Each grooved wall of a circuit-board rack hangs on two uprights, 500 mm tall. Take the front face as x = 0 and the lower end as z = 0.

Five plastic panels slide on from an end. Their T-slots are 52 mm wide and 1.5 mm deep behind a 42 mm neck. Each has a peg 7 mm wide and 11.6 mm high, entering 0.8 mm, at z = 50, 150, 250, 350 and 450. At both ends a spigot of up to 13.4 x 37.2 mm enters by 25.5 mm, seated flat against the inside of the back wall. It is held by screws of up to 4 mm through the back face, at x = 16, 9 and 19.5 mm from the end. A 4.9 mm shaft turns inside, 8 mm behind the front and 9.3 mm off centre.

Boards put 50 N on each upright, and a hand may push 100 N at mid-height. The wall has 0.4 mm of running room, so hold the length to ±0.21 mm. It must conduct charge. 40,000 a year.

The spigots and the shaft call for a hollow section, and the T-slots for a flange along its front. One extrusion in 6063-T6 gives both, left bare so that charge passes to the spigots.

The box is 16 x 40 mm with 1.2 mm walls, which leaves 13.6 x 37.6 mm inside. The largest spigot has 0.2 mm of play in front and on each side, and none at the back, where it seats. The front wall widens to 50 mm, so 5 mm on each side runs in the panels' slots.

A 100 N push at mid-height bends the box by about 100 x 500³ / (48 x 70,000 x 5,770) = 0.6 mm, without counting the flanges or holes.

The profile is sawn in matched sets to 500 ±0.21 mm. A jig then drills five 12 mm peg holes in the front and four 4.5 mm screw holes in the back. Each panel hangs from its own hole, so growth does not add up over the wall.

The part in build123d (millimetres):

```python
"""Upright. Its front face lies at x = 1.9 here, not at x = 0; its lower end is at z = 0."""

from build123d import *

M4_CLEAR = 4.5
PANELS = 5
SLOTS = 10
PITCH = 10
PANEL_PITCH = SLOTS * PITCH
STACK = PANELS * PANEL_PITCH
PEG_HOLE = 12
UPRIGHT_X, UPRIGHT_T, UPRIGHT_W, FLANGE_W = 1.9, 16, 40, 50
UPRIGHT_WALL = 1.2
FRAME_BACK = UPRIGHT_X + UPRIGHT_T
SCREW_ZS = (9, 19.5)
SHAFT_X = UPRIGHT_X + UPRIGHT_T / 2
PANEL_ZS = [(k + 0.5) * PANEL_PITCH for k in range(PANELS)]
UPRIGHT_HOLES = [*SCREW_ZS, *(STACK - z for z in SCREW_ZS)]


def patch(x0, x1, y0, y1, mode=Mode.ADD):
    """A rectangle by its four sides."""
    with Locations(((x0 + x1) / 2, (y0 + y1) / 2)):
        return Rectangle(abs(x1 - x0), abs(y1 - y0), mode=mode)


def upright_section():
    with BuildSketch() as section:
        patch(UPRIGHT_X, UPRIGHT_X + UPRIGHT_WALL, -FLANGE_W / 2, FLANGE_W / 2)
        with Locations((SHAFT_X, 0)):
            Rectangle(UPRIGHT_T, UPRIGHT_W)
            Rectangle(UPRIGHT_T - 2 * UPRIGHT_WALL, UPRIGHT_W - 2 * UPRIGHT_WALL, mode=Mode.SUBTRACT)
        fillet(section.vertices(), 0.4)
    return section.sketch


section = upright_section()
with BuildPart() as upright:
    extrude(section, STACK)
    for x, d, heights in ((FRAME_BACK, M4_CLEAR, UPRIGHT_HOLES), (UPRIGHT_X, PEG_HOLE, PANEL_ZS)):
        with Locations(Plane.YZ.offset(x)), Locations([(0, z) for z in heights]):
            Hole(d / 2, UPRIGHT_WALL)

result = upright.part
```
